An aluminium piston, 31 mm in diameter, must not touch the anodised 32 mm barrel that it slides in. Each piston has two grooves for guide rings, 28.8 mm at the bottom and 6.2 mm wide. Design the ring.

It has to go into its groove over the solid piston, by hand. Side load is low, as separate guides carry the tool; the ring mainly centres the piston. Speed is up to 100 mm/s over a 75 mm stroke, with a film of grease. Air must be able to pass from one side of the piston to the other, so no seal is wanted.

Two per unit, 1,000 a year.

This is a light sliding guide, so acetal does: it runs on anodised aluminium with little grease and is springy enough to open. The ring is turned from tube, parted off and slit.

It measures 31.9 mm outside and 28.8 inside, so it stands 0.45 mm proud of the piston and leaves 0.1 mm of play in the barrel. At 6 mm wide it has 0.2 mm of play in its groove.

A 2 mm gap lets it spring over the 31 mm piston. The wall is only 1.55 mm, so opening it evenly that far strains the plastic by about 0.35%. The same gap lets air past. Both outer rims have a 0.3 mm chamfer, which keeps a sharp edge from scraping off the grease.

CAD program (CadQuery, mm):

```python
"""Wear band."""

import cadquery as cq

EDGE = 0.3  # broken edges
BAND_D = 31.9
BAND_BORE = 28.8
BAND_W = 6
BAND_GAP = 2

band = (
    cq.Workplane("XY")
    .circle(BAND_D / 2)
    .circle(BAND_BORE / 2)
    .extrude(BAND_W)
    .edges("%CIRCLE")
    .edges(cq.selectors.RadiusNthSelector(-1))
    .chamfer(EDGE)
)

# the gap lets it spring on, and lets air pass
gap = (
    cq.Workplane("XY")
    .center(0, BAND_D / 2)
    .rect(BAND_GAP, BAND_D / 2)
    .extrude(BAND_W)
)

result = band.cut(gap)
```
